Design the upper body shell of a small camera quadcopter, 100,000 a year; positions are from the middle of its rotors at floor level, nose toward -y. It stands on a circuit-board frame whose top is at z 17 and whose arms leave at the sides and both ends, over a lower shell with its rim at z 15.8 (22.8 at the nose, within 7.2 mm of the centreline); 1.4 mm screws rise 4.8 mm above the board at (±12, -22.8) and (±16, 10.5), and both shells hold a lens bezel 10.2 mm across, its 11.2 x 1 mm flange ending at y -32.5, z 22.8. Behind the bezel sits a camera 8.6 mm square with a 7 mm barrel, its back at y -25, and its ribbon rises 3 mm behind that to z 27. Inside, a video board with its underside at z 25 gives off 1.3 W and takes an 11 x 1 mm card from -x, in a socket under its edge at x -17, y -0.8; two 1.6 mm leads leave over the tail at x -9. A hand grips it with 20 N, and it should have a face.

Black ABS, injection moulded with a 1 mm wall, gives a light shell at this volume. The heat has to get out, so the top is a raised lattice of windows. Ribs 0.9 mm wide under its spine and front bars stiffen it against the hand.

Four bosses stand on the board, with 1.1 mm pilot holes for the screws. The rim stops 0.25 mm above the lower shell's, so the screws clamp the board first. Notches clear the arms by 0.3 mm, and one at the tail leaves 1.4 mm over the board, which pinches the 1.6 mm leads against a pull.

At the nose, half a groove traps the bezel's flange. The card enters through a slot of 15 x 2.8 mm that narrows to 11.8 x 1.8 mm at the socket, with a scoop for the fingertip; this needs the mould's one slide. Two sunken eyes with raised lens shapes make the face.

The model, in CadQuery:

```python
"""Canopy."""

import math
import cadquery as cq

ARM = 40.5  # motor axes from the middle, along x and along y
DECK_T = 1.2
DECK_TOP = 17
DECK_Z = DECK_TOP - DECK_T
LENS_Z = 22.8
RING_FLAT = 7.3
RING_CORNER = 3.1
RING_OUT, RING_SIDE = ARM + RING_FLAT, ARM + RING_CORNER
DECK_HALF = 18.1
FRAME_EDGE = [(0, -30), (10.5, -30), (14.9, -26.4), (32.6, -42.6), (37.8, -RING_OUT), (RING_SIDE, -RING_OUT), (RING_OUT, -RING_SIDE), (RING_OUT, -37.8), (44.8, -34.3),
              (43.3, -30.3), (32.7, -11.6), (DECK_HALF, -3.4), (DECK_HALF, 2.4), (RING_OUT, 37.6), (RING_OUT, RING_SIDE), (RING_SIDE, RING_OUT), (37.8, RING_OUT),
              (33.2, 42.4), (13.3, 38.8), (6.2, 26), (0, 26)]
FRONT_OPENING = [(17.2, -22.6), (32.4, -38.2), (34.6, -34.8), (38, -33), (41.4, -33), (30.2, -14.2), (21, -9.6), (DECK_HALF, -11.2)]  # deck's edge
REAR_OPENING = [(DECK_HALF, 9.6), (38.8, 31.8), (34.6, 35), (32.6, 38.9), (15.4, 35.4), (10.2, 26), (15, 23), (17.6, 18)]  # deck's edge
ROUTER_R = 0.8
SCREWS = [(side * x, y) for x, y in ((12, -22.8), (16, 10.5)) for side in (-1, 1)]
REAR_SCREWS = SCREWS[2:]
CARD_Y, CARD_EDGE_X = -0.8, -17  # the board's edge at the card socket
WALL, DRAFT, OVER_ALL = 1, 0.6, 40
SEAM_GAP = 0.25  # the screws clamp the board before the rims meet
HULL = [(13, 19.8, -34.5, 28.6, -5, 3.2, 4.2), (17, 19.6, -34.4, 28.4, -5, 3.2, 4.1), (21, 19.3, -34.2, 28, -5, 3.1, 3.8), (24.5, 18.7, -33.4, 26.4, -7, 3, 3.4),
        (27.5, 17.7, -31.6, 22.6, -12, 3, 2.9), (30, 15.9, -29.3, 11, -17, 3, 2.5), (31.4, 12.6, -26.2, -1, -18, 3, 2.4), (32, 8.5, -22.5, -9, -17, 2.6, 2.3)]
CAGE = [(-31, 11.5, 29.4, 30.2, 19), (-24, 12.3, 31.5, 32.3, 19.8), (-15, 12.3, 32.5, 33.5, 20.3), (-5, 12.2, 32.8, 34, 19.8), (4, 11.8, 32.4, 33.8, 19.4),
        (12, 11, 31.1, 32.9, 19), (18, 10, 29.5, 31.4, 18), (24, 8.5, 27, 28.7, 16)]
CAGE_FOOT, CAGE_BULGE, CAGE_CORNER_R = 25, 0.9, 3
CAGE_EDGE = [(0, -28), (5, -27.5), (9.2, -25.4), (12.2, -20.6), (13.3, -15), (17.6, -12), (18.2, -8), (18.2, 7), (16.8, 12.4), (13.6, 16.6), (8, 20.2), (0, 21.6)]
DIAMOND = [(0, -23.4), (1.7, -18.6), (4.1, -14.4), (0, -12)]
WINDOWS = [[(10.2, -9.9), (7.8, -13.2), (5.4, -17), (4.2, -20.8), (5.4, -25.6), (6.9, -25.4), (9.1, -22.9), (11.1, -17.5), (11.4, -11.2)],
           [(5.1, 7.6), (2.6, 7.6), (3.3, 0.4), (4.6, -8.3), (6.7, -11.4), (9.5, -7.6), (9.7, -4.6), (7.1, -4.4), (5.9, 2)],
           [(9, 6.2), (6.6, 7.4), (8.5, -2.8), (10.7, -1.9)],
           [(9.8, 15.2), (3.2, 18), (6.5, 11.2), (10.3, 8.2)],
           [(0.7, 16.6), (0.7, 10.6), (4.6, 9.2)],
           [(13.2, 8.2), (13.6, 0.7), (17, 0.2), (16.8, 5.8)],
           [(13.5, -1.3), (13.7, -9.6), (17, -7.2), (17, -1.9)]]
WINDOW_R = 0.4
EYE_BROW = [(15.1, -17.4, -0.7, 0.8), (14.1, -20.3, -1, 0.2), (13.5, -23.7, -1, 0.2), (12.4, -27, -0.9, 0.45), (10.4, -29.9, -0.8, 0.6), (8.6, -32, -1.1, 0.4)]
EYE_OPEN = [(10.4, -37, -1, 0), (24, -37, 0, 0), (24, -11.2, 0, 1.2)]
EYE_FLOOR, EYE_TOP, EYE_DRAFT = 22, 33, 3
EYE_AT, EYE_ANGLE = (12.1, -23.8), -27
EYE_LENS = [(19, 4.8, -8.8, 8.6, 0, 2.1, 2.1), (22.3, 4.6, -8.5, 8.3, 0, 2.1, 2.1), (24.8, 4.2, -8, 8, 0, 2.1, 2.1), (26.3, 3.4, -7, 7.5, 0, 2.1, 2.2), (27.3, 2.1, -4.8, 6.4, 0, 2, 2.2)]
SNOUT_Y, SNOUT_R, SNOUT_L, SNOUT_ROOT_R = -36.2, 6.15, 9, 7.3
TONGUE_HALF, TONGUE_Y, TONGUE_LEAN = 7.2, -26, 0.4  # the lower shell rises to the lens axis at the nose
CARD_SLOT, CARD_SLOT_R, CARD_SLOT_X, CARD_SLOT_Z = (15, 2.8), 0.6, -18.9, 23.8  # for microSD, 11 x 1
CARD_THROAT, CARD_THROAT_X = (11.8, 1.8), -17.6  # the slot narrows to a sill that lies above the socket's underside
CARD_WALL_X, CARD_WALL_Z = CARD_EDGE_X - 0.25, (19, 22, 26.5)  # the wall is thickened up to the board's edge
SCOOP = [(-17.9, 9, 2.8), (-19.6, 16.4, 6.6)]  # x, length, height: the latched card's end stands just out of its floor
LEAD_NOTCH_X, LEAD_NOTCH_Y, LEAD_NOTCH, LEAD_NOTCH_ANGLE = -9, 21, (4.2, 2.6), 86  # it pinches the power leads on the strut
STRUT_PLAY = 0.3
BOSS_D, PILOT_D, PILOT_DEPTH = 3, 1.1, 8.2
RIB, TIE_L = 1.1, 3
CANOPY_FILLET = WALL / 2
RIB_CORNER_R, RIB_END_R = 1, 0.35
SPINE_RIB, BAR_RIB = [(0, -10.4), (0, 17.2)], [(0, -10.4), (6.2, -13.2), (10.2, -8.6), (12.2, -10), (13.4, -10.3)]
LATTICE_RIB, LATTICE_RIB_Z = 0.9, 29.6
COLLAR_HALF, COLLAR_PLAY = 7, 0.4  # the wall behind the bezel's flange, half in each shell
CAMERA_RIB_W, CAMERA_RIB_Z, CAMERA_RIB_GAP = 6, 24.4, 0.5
GUSSET_L, GUSSET_Z = 4, 27.5
BEZEL_D = 10.2
BEZEL_Y = -36.7
BEZEL_L = 4.2
FLANGE_D, FLANGE_T, BEZEL_PLAY = 11.2, 1, 0.15
BARREL_D = 7
CAMERA_Y = -28.8
CAMERA_L = 3.8
CAMERA_RIB_Y = CAMERA_Y + CAMERA_L + CAMERA_RIB_GAP


def both_sides(half):
    """A closed outline from its left half, which begins and ends on x = 0."""
    return half + [(-x, y) for x, y in half[-2:0:-1]]


def rounded(wire, radius):
    return wire.fillet2D(radius, wire.Vertices())


def outline(points, radius=0.0, grow=0.0):
    """The wire through the points, grown all round and with rounded corners."""
    wire = cq.Wire.makePolygon(points, close=True)
    if grow:
        wire = wire.offset2D(grow, "intersection")[0]
    return rounded(wire, radius) if radius else wire


def prism(wires, z0, z1):
    return cq.Workplane("XY").newObject(wires).toPending().extrude(z1 - z0).translate((0, 0, z0))


def drafted(wire, height):
    """A solid that widens by the draft from a level wire, up or down."""
    end = wire.offset2D(abs(height) * math.tan(math.radians(DRAFT)), "intersection")[0]
    return cq.Workplane(obj=cq.Solid.makeLoft([wire, end.translate(cq.Vector(0, 0, height))]))


def smooth(rows, steps):
    """More rows, on a smooth curve through the given ones."""
    padded = [[2 * a - b for a, b in zip(*rows[:2])], *rows, [2 * b - a for a, b in zip(*rows[-2:])]]
    spans = [padded[k:k + 4] for k in range(len(rows) - 1)]
    curve = lambda t, a, b, c, d: b + t * (c - a + t * (2 * a - 5 * b + 4 * c - d + t * (3 * (b - c) + d - a))) / 2
    return [[curve(i / steps, *column) for column in zip(*span)] for span in spans for i in range(steps)] + [list(rows[-1])]


def level(z, half, nose, tail, widest, ahead, behind, start=0, count=32):
    """One closed level line of a shell: a superellipse, fuller or leaner at each end. start: the angle from +x at which it closes."""
    points = []
    for k in range(count):
        angle = math.radians(start + 360 * k / count)
        c, s = math.cos(angle), math.sin(angle)
        power, length = (behind, tail - widest) if s > 0 else (ahead, widest - nose)
        r = (abs(c) ** power + abs(s) ** power) ** (-1 / power)
        points.append(cq.Vector(half * r * c, widest + length * r * s, z))
    return cq.Wire.assembleEdges([cq.Edge.makeSpline(points, periodic=True, parameters=list(range(count + 1)))])


def dome(rows, wall=0.0):
    """A solid lofted through rows, from its open end to its closed one. With wall: the room inside it."""
    fine, levels = smooth(rows, 40), smooth(rows, 2)
    if wall:
        way, last = math.copysign(1, rows[-1][0] - rows[0][0]), len(levels) - 1
        for k, row in enumerate(levels):
            row[0] -= way * wall * (k / last) ** 2
            near = [(r, math.sqrt(wall ** 2 - (r[0] - row[0]) ** 2)) for r in fine if abs(r[0] - row[0]) < wall]
            row[1:4] = min(r[1] - d for r, d in near), max(r[2] + d for r, d in near), min(r[3] - d for r, d in near)
    return cq.Workplane(obj=cq.Solid.makeLoft([level(*row, start=135 if wall else 0) for row in levels]))


def cage(wall=0.0):
    """The raised lattice before its windows: a crown between two ridges, and a shoulder on each side."""
    sections = []
    for y, ridge_x, ridge_z, crown_z, foot_x in CAGE:
        ridge_x, ridge_z, crown_z, foot_x = ridge_x - 0.45 * wall, ridge_z - 1.05 * wall, crown_z - 1.08 * wall, foot_x - 1.25 * wall
        crown = cq.Edge.makeThreePointArc(cq.Vector(-ridge_x, y, ridge_z), cq.Vector(0, y, crown_z), cq.Vector(ridge_x, y, ridge_z))
        middle_x, middle_z = (ridge_x + foot_x + CAGE_BULGE) / 2, (ridge_z + CAGE_FOOT + CAGE_BULGE) / 2
        left, right = (cq.Edge.makeThreePointArc(cq.Vector(s * ridge_x, y, ridge_z), cq.Vector(s * middle_x, y, middle_z), cq.Vector(s * foot_x, y, CAGE_FOOT))
                       for s in (1, -1))
        roof = [crown, left, right]
        if wall:  # inside, the ridges are rounded
            steps = [k / 6 for k in range(1, 7)]
            points = [right.positionAt(t) for t in steps[::-1]] + [crown.positionAt(k / 14) for k in range(1, 14)] + [left.positionAt(t) for t in steps]
            roof = [cq.Edge.makeSpline(points)]
        floor = [cq.Edge.makeLine(cq.Vector(s * foot_x, y, CAGE_FOOT), cq.Vector(0, y, DECK_TOP)) for s in (1, -1)]
        sections.append(cq.Wire.assembleEdges([*roof, *floor]))
    edge = outline(both_sides(CAGE_EDGE), CAGE_CORNER_R - wall, -wall)
    return cq.Workplane(obj=cq.Solid.makeLoft(sections)).intersect(prism([edge], DECK_Z, OVER_ALL))


def eye(wall=0.0):
    """The hollow of the left eye, round its raised lens shape. With wall: what it takes from the room behind it."""
    outlines = []
    for z in (EYE_FLOOR - wall, EYE_TOP):
        back = wall + (z - EYE_TOP + 2) * math.tan(math.radians(EYE_DRAFT))
        brow = [cq.Vector(x + back * dx, y + back * dy, z) for x, y, dx, dy in EYE_BROW]
        rest = [cq.Vector(x + back * dx, y + back * dy, z) for x, y, dx, dy in EYE_OPEN]
        outlines.append(cq.Wire.assembleEdges([cq.Edge.makeSpline(brow, parameters=list(range(len(brow)))),
                                               *cq.Wire.makePolygon([brow[-1], *rest, brow[0]]).Edges()]))
    lens = dome(EYE_LENS, wall).rotate((0, 0, 0), (0, 0, 1), EYE_ANGLE).translate((*EYE_AT, 0))
    return cq.Workplane(obj=cq.Solid.makeLoft(outlines, True)).cut(lens)


def lens_cylinder(radius, length, y):
    """A cylinder on the lens axis, from y towards the tail."""
    return cq.Workplane(cq.Plane(origin=(0, y, LENS_Z), xDir=(1, 0, 0), normal=(0, 1, 0))).circle(radius).extrude(length)


def snout():
    return cq.Workplane(obj=cq.Solid.makeCone(SNOUT_R, SNOUT_ROOT_R, SNOUT_L, cq.Vector(0, SNOUT_Y, LENS_Z), cq.Vector(0, 1, 0)))


def bezel_bore(ahead=0.5):
    return lens_cylinder((BEZEL_D + BEZEL_PLAY) / 2, BEZEL_L + ahead - 0.5, BEZEL_Y - ahead)


def cut_rounded(room, ribs, radius, floor=0):
    """The room without the ribs, which are rounded at their roots above the floor."""
    solid, rib_edges = ribs.val(), cq.Compound.makeCompound(ribs.edges().vals())

    def at_root(edge):
        middle = edge.positionAt(0.5)
        point = cq.Vertex.makeVertex(*middle.toTuple())
        return middle.z > floor and solid.distance(point) < 0.01 < rib_edges.distance(point)

    return room.cut(ribs).edges().filter(at_root).fillet(radius)


def bezel_seat(room, radius):
    """Into a shell's room: a collar with the bore for the bezel, the groove that traps its flange both ways, and a way for the camera's barrel."""
    groove_y, groove_l, groove_r = BEZEL_Y + BEZEL_L - FLANGE_T - BEZEL_PLAY, FLANGE_T + 2 * BEZEL_PLAY, FLANGE_D / 2 + BEZEL_PLAY
    plan = cq.Workplane("XY", origin=(0, groove_y + groove_l + WALL - SNOUT_L / 2, LENS_Z)).rect(2 * COLLAR_HALF, SNOUT_L).val()
    plan = rounded(plan, RIB_END_R)
    collar = drafted(plan, 2 * COLLAR_HALF).union(drafted(plan, -2 * COLLAR_HALF))
    return (
        cut_rounded(room, collar, radius)
        .union(lens_cylinder(groove_r, SNOUT_Y + SNOUT_L - groove_y - 2, groove_y).cut(collar))
        .union(bezel_bore())
        .union(lens_cylinder(groove_r, groove_l, groove_y))
        .union(lens_cylinder(BARREL_D / 2 + COLLAR_PLAY, groove_l + 2 * WALL, groove_y))
    )


def nose_step(play=0.0):
    """All that lies under the seam between the shells: a level plane, which steps up at the nose."""
    half, lean = TONGUE_HALF + play, TONGUE_LEAN
    tongue = (
        cq.Workplane("XZ", origin=(0, TONGUE_Y, 0))
        .polyline([(-half - lean, DECK_Z), (half + lean, DECK_Z), (half, LENS_Z + play), (-half, LENS_Z + play)])
        .close()
        .extrude(70 + TONGUE_Y)
    )
    return cq.Workplane("XY").box(120, 140, 40).translate((0, 0, DECK_Z + play - 20)).union(tongue)


def canopy_skin():
    hollow = eye()
    return dome(HULL).union(cage()).cut(hollow).cut(hollow.mirror("YZ")).union(snout())


def strip(way, width):
    """A band along the points, mitred at each corner."""
    points = [cq.Vector(x, y, 0) for x, y in way]
    normals = [(b - a).normalized().cross(cq.Vector(0, 0, 1)) for a, b in zip(points, points[1:])]
    mitres = [(m + n) * (width / 2 / (1 + m.dot(n))) for m, n in zip([normals[0], *normals], [*normals, normals[-1]])]
    return outline([p + m for p, m in zip(points, mitres)] + [p - m for p, m in zip(points, mitres)][::-1])


def lattice_ribs():
    bar = [(-x, y) for x, y in BAR_RIB[:0:-1]] + BAR_RIB
    at_tip = lambda v: min(math.dist((v.X, v.Y), tip) for tip in (SPINE_RIB[-1], bar[0], bar[-1])) < LATTICE_RIB
    spine, cross = (prism([strip(way, LATTICE_RIB)], LATTICE_RIB_Z, OVER_ALL) for way in (SPINE_RIB, bar))
    plan = spine.union(cross).faces("<Z").wires().val()
    plan = plan.fillet2D(RIB_CORNER_R, [v for v in plan.Vertices() if not at_tip(v)])
    plan = plan.fillet2D(RIB_END_R, [v for v in plan.Vertices() if at_tip(v)])
    return drafted(plan, OVER_ALL - LATTICE_RIB_Z)


def screw_boss(x, y):
    place = cq.Location(cq.Plane(origin=(x, y, DECK_TOP), xDir=(x, 0, 0), normal=(0, 0, 1)))
    return cq.Workplane(obj=cq.Solid.makeCone(BOSS_D / 2, BOSS_D / 2 + 0.2, 20).moved(place))


def camera_rib():
    """The rib behind the camera, with a gusset at each end."""
    front, back, tip = CAMERA_RIB_Y, CAMERA_RIB_Y + RIB, CAMERA_RIB_Y + GUSSET_L
    outer, inner = CAMERA_RIB_W / 2, CAMERA_RIB_W / 2 - WALL
    plan = outline([(-outer, front), (outer, front), (outer, tip), (inner, tip), (inner, back), (-inner, back), (-inner, tip), (-outer, tip)])
    plan = plan.fillet2D(RIB_CORNER_R, [v for v in plan.Vertices() if abs(v.Y - back) < 0.01])
    plan = plan.fillet2D(RIB_END_R, [v for v in plan.Vertices() if v.Y < front + 0.01 or v.Y > tip - 0.01])
    rib = drafted(plan.translate(cq.Vector(0, 0, CAMERA_RIB_Z)), OVER_ALL - CAMERA_RIB_Z)
    # The gussets leave room for the ribbon
    end = CAMERA_RIB_Y + 2 * GUSSET_L
    ribbon = (
        cq.Workplane("YZ")
        .polyline([(back - 0.1, CAMERA_RIB_Z), (end, CAMERA_RIB_Z), (end, GUSSET_Z), (back + WALL, GUSSET_Z)])
        .close()
        .extrude(CAMERA_RIB_W, both=True)
    )
    return rib.cut(ribbon)


def canopy_room():
    """The inside of the canopy, with what opens into it from below."""
    hollow = eye(WALL)
    room = dome(HULL, WALL).union(cage(WALL)).cut(hollow).cut(hollow.mirror("YZ"))
    room = bezel_seat(room, CANOPY_FILLET)
    # Ribs and front screw bosses, rounded at their roots
    for ribs in (lattice_ribs(), camera_rib(), *(screw_boss(x, y) for x, y in SCREWS[:2])):
        room = cut_rounded(room, ribs, CANOPY_FILLET, DECK_TOP + WALL)
    # The thick wall round the card slot
    foot, knee, top = CARD_WALL_Z
    room = room.cut(
        cq.Workplane("XZ", origin=(0, CARD_Y, 0))
        .polyline([(-DECK_HALF - 3, foot), (-DECK_HALF - 0.5, foot), (CARD_WALL_X - 0.05, knee), (CARD_WALL_X, top), (-DECK_HALF - 3, top)])
        .close()
        .extrude(CARD_SLOT[0] / 2 + WALL, both=True)
    )
    # Rear screw bosses, tied to the wall, and the pilot holes
    for x, y in REAR_SCREWS:
        tie = cq.Workplane("XY", origin=(x + math.copysign(0.8 * TIE_L, x), y, DECK_TOP + WALL)).rect(TIE_L, RIB).val()
        room = room.cut(screw_boss(x, y)).cut(drafted(tie, EYE_TOP - DECK_TOP))
    pilot = cq.Workplane(obj=cq.Solid.makeCone(PILOT_D / 2 + 0.01, PILOT_D / 2 - 0.07, PILOT_DEPTH)).union(
        cq.Workplane(obj=cq.Solid.makeCone(PILOT_D / 2 + 0.25, PILOT_D / 2, 0.4))
    )
    for x, y in SCREWS:
        room = room.union(pilot.translate((x, y, DECK_TOP)))
    # Notch for the power leads
    width, height = LEAD_NOTCH
    inset = height / math.tan(math.radians(LEAD_NOTCH_ANGLE))
    lead_notch = (
        cq.Workplane("XZ", origin=(LEAD_NOTCH_X, LEAD_NOTCH_Y, DECK_Z))
        .polyline([(-width / 2, 0), (width / 2, 0), (width / 2 - inset, height), (-width / 2 + inset, height)])
        .close()
        .extrude(-10)
    )
    return room.union(lead_notch)


def strut_notches():
    frame = outline([(x, y) for x, y in both_sides(FRAME_EDGE) if x], ROUTER_R).offset2D(STRUT_PLAY)[0]
    openings = [outline(points, ROUTER_R).offset2D(-STRUT_PLAY)[0] for points in (FRONT_OPENING, REAR_OPENING)]
    bosses = cq.Workplane("XY").pushPoints(SCREWS).circle(BOSS_D / 2 + 0.3).vals()
    return prism([frame, *openings, *(wire.mirror("YZ") for wire in openings), *bosses], DECK_Z - 1, DECK_TOP + STRUT_PLAY)


def card_slot(reach=24):
    """A funnel from the slot to the socket's mouth, and the scoop for the fingertip."""
    top = CARD_SLOT_Z + CARD_SLOT[1] / 2
    funnel = [
        rounded(cq.Workplane("YZ", origin=(x, CARD_Y, top - size[1] / 2)).rect(*size).val(), CARD_SLOT_R)
        for x, size in ((CARD_EDGE_X + WALL, CARD_THROAT), (CARD_THROAT_X, CARD_THROAT), (CARD_SLOT_X, CARD_SLOT), (-reach, CARD_SLOT))
    ]
    scoop = [
        cq.Workplane("YZ", origin=(x, CARD_Y, CARD_SLOT_Z - 0.2)).ellipse(length / 2, height / 2).val()
        for x, length, height in (*SCOOP, (-reach, *SCOOP[-1][1:]))
    ]
    return cq.Workplane(obj=cq.Solid.makeLoft(funnel, True)).union(cq.Workplane(obj=cq.Solid.makeLoft(scoop, True)))


diamond = prism([outline(both_sides(DIAMOND), WINDOW_R)], CAGE_FOOT + 1, OVER_ALL)
windows = prism([outline(points, WINDOW_R) for points in WINDOWS], CAGE_FOOT + 1, OVER_ALL)

canopy = (
    canopy_skin()
    .cut(diamond)
    .cut(windows)
    .cut(windows.mirror("YZ"))
    .cut(card_slot())
    .cut(canopy_room())
    .cut(nose_step(SEAM_GAP))
    .cut(strut_notches())
)

result = canopy
```
